This cover keeps rain off the electrics in the front half of a robot mower. Heights are from the floor plate and lengths forward from the seam with the rear cover. Its foot is 266 mm from the middle at the seam, 248 mm at 385 mm and 215 mm at 445 mm, where a separate upright panel closes the front. Foam 3.4 mm thick lies under the rim.

Four tabs with M5 nuts stand inside the sides, 20 mm up the wall, at 45 and 300 mm behind the 385 mm corner. At the seam the rear cover is 209 mm high, with walls leaning in 7 degrees and spreading rearward at 7 degrees in plan. Between roof and walls it has a shoulder, which starts 200 mm from the middle and leans in 52 degrees. The rear cover lifts off first, and water must not get in between. A sensor nose hangs over the front edge, its underside at 168.5 mm there and rising rearward at 5.4 degrees. A 22 mm stop button goes on top. 200 a year.

At 200 a year a half-metre cover doesn't pay for an injection mould, so I vacuum-form it from ASA, which stands up to sunlight. It is 2.5 mm thick. The walls lean in by 5 to 7 degrees, so the part leaves a one-sided tool, and the creases are rounded at 6 mm so the sheet doesn't thin sharply. Only the crease at the foot of the seam's ramp is still drawn sharp; it needs the same 6 mm before the tool is made.

The roof falls forward at 5.4 degrees from 209 to 167 mm, which follows the nose's underside with about 1.5 mm to spare.

The seam is the real problem. Two edges butted together would leak, so the cover ramps down there and runs on for 22 mm as a flange under the rear cover. It lies 5.9 mm below the outer surface: 2.5 mm of rear cover and 3.4 mm of squeezed foam. The flange also works as a gutter that leads water down both sides.

Rim, front opening, four 5.5 mm screw holes and the 22.3 mm button hole are trimmed after forming.

The model, in CadQuery:

```python
"""Front cover. x points rearward, with the seam at x = -390; y = 0 is the middle and z = 0 the top of the floor plate."""

from math import atan2, cos, degrees, radians, sin
import cadquery as cq


def polar(r, angle, about=(0, 0)):
    return about[0] + r * cos(radians(angle)), about[1] + r * sin(radians(angle))


def bearing_of(a, b):
    return degrees(atan2(b[1] - a[1], b[0] - a[0]))


FOAM_FITTED = 3.4
CLEAR = {3: 3.4, 4: 4.5, 5: 5.5, 6: 6.6, 8: 9, 10: 11, 12: 13.5}
FRAME_FRONT = -835
COVER_T = 2.5
COVER_EDGE = 6
COVER_H = 209
COVER_LEAN = 7
SEAM_X = -390
LAP = 22
LAP_RAMP = 3.5
FRONT_PLAN = [(FRAME_FRONT, 215), (-775, 248), (SEAM_X, 266)]
REAR_PLAN = [FRONT_PLAN[-1], (-180, 292)]
SHOULDER_LEAN, SHOULDER_Y, BONNET_SLOPE = 52, 200, 5.4
TAB_SCREW_Z = 20
STOP_BUTTON = (-540, -160)
PANEL_HOLE_D = 22.3


def wall(a, b, lean, z=0):
    """The plane of a cover's wall that stands on the line a to b, with the outside on its left, and leans in."""
    nx, ny = polar(cos(radians(lean)), bearing_of(a, b) + 90)
    return cq.Plane((*a, z), (b[0] - a[0], b[1] - a[1], 0), (nx, ny, sin(radians(lean))))


def roof(x, z, slope=0):
    return cq.Plane((x, 0, z), (cos(radians(slope)), 0, sin(radians(slope))), (-sin(radians(slope)), 0, cos(radians(slope))))


def faceted(facets, depth=0):
    """The solid inside a cover's facets and their mirror images, with rounded creases, depth under the skin."""
    body = cq.Workplane().box(2400, 1200, 500).translate((0, 0, 200))
    for plane in facets:
        outside = cq.Workplane(plane).workplane(offset=-COVER_EDGE).rect(6000, 6000).extrude(3000)
        body = body.cut(outside)
        if abs(plane.zDir.y) > 1e-6:
            body = body.cut(outside.mirror("XZ"))
    skin = body.solids().val().shell([], COVER_EDGE - depth, kind="arc")
    outer = max(skin.Shells(), key=lambda s: s.Area())
    return cq.Workplane(obj=cq.Solid.makeSolid(outer))


FRONT_SIDE = wall(FRONT_PLAN[1], FRONT_PLAN[2], COVER_LEAN)
BONNET = roof(SEAM_X, COVER_H, BONNET_SLOPE)
SHOULDER_DOWN = cq.Vector(0, sin(radians(SHOULDER_LEAN)), -cos(radians(SHOULDER_LEAN)))
SHOULDER_ALONG = BONNET.xDir * 420 - cq.Vector(0, 22, 0)
FRONT_FACETS = [BONNET, FRONT_SIDE, wall(FRONT_PLAN[0], FRONT_PLAN[1], 5),
                cq.Plane((SEAM_X, SHOULDER_Y, COVER_H), SHOULDER_ALONG, SHOULDER_ALONG.cross(SHOULDER_DOWN))]
SEAM_FACETS = [roof(SEAM_X, COVER_H), wall(*REAR_PLAN, COVER_LEAN),
               wall((SEAM_X, SHOULDER_Y), (135, SHOULDER_Y + 5), SHOULDER_LEAN, COVER_H)]
LAP_FACETS = [cq.Workplane(plane).workplane(offset=-COVER_T - FOAM_FITTED).plane for plane in SEAM_FACETS]
RAMP_FACETS = [cq.Plane(plane.origin - cq.Vector(LAP_RAMP, 0, 0), None,
                        cq.Vector(0, plane.zDir.y, plane.zDir.z).normalized() + cq.Vector(1, 0, 0)) for plane in SEAM_FACETS]
FRONT_TABS = (45, 300)
FRONT_BUTTON = ((STOP_BUTTON[0] - SEAM_X) / cos(radians(BONNET_SLOPE)), STOP_BUTTON[1])


def lapped(facets, depth=0):
    """The solid inside the front cover: it ramps down at the seam to a flange, which is a gutter under the rear cover's edge."""
    ahead = cq.Workplane("YZ", origin=(SEAM_X - 12, 0, 0)).rect(6000, 6000).extrude(-3000)
    return faceted(LAP_FACETS, depth).cut(ahead).union(faceted([*facets, *RAMP_FACETS], depth))


def make_front_cover():
    extent = (
        cq.Workplane()
        .box(SEAM_X + LAP - FRAME_FRONT, 1200, 500, centered=(False, True, False))
        .translate((FRAME_FRONT, 0, FOAM_FITTED))
    )
    tab_holes = (
        cq.Workplane(FRONT_SIDE)
        .pushPoints([(along, -TAB_SCREW_Z) for along in FRONT_TABS])
        .circle(CLEAR[5] / 2)
        .extrude(-6)
    )
    button_hole = cq.Workplane(BONNET).pushPoints([FRONT_BUTTON]).circle(PANEL_HOLE_D / 2).extrude(-6)
    return (
        lapped(FRONT_FACETS)
        .cut(lapped(FRONT_FACETS, COVER_T))
        .intersect(extent)
        .cut(tab_holes)
        .cut(tab_holes.mirror("XZ"))
        .cut(button_hole)
    )


result = make_front_cover()
```
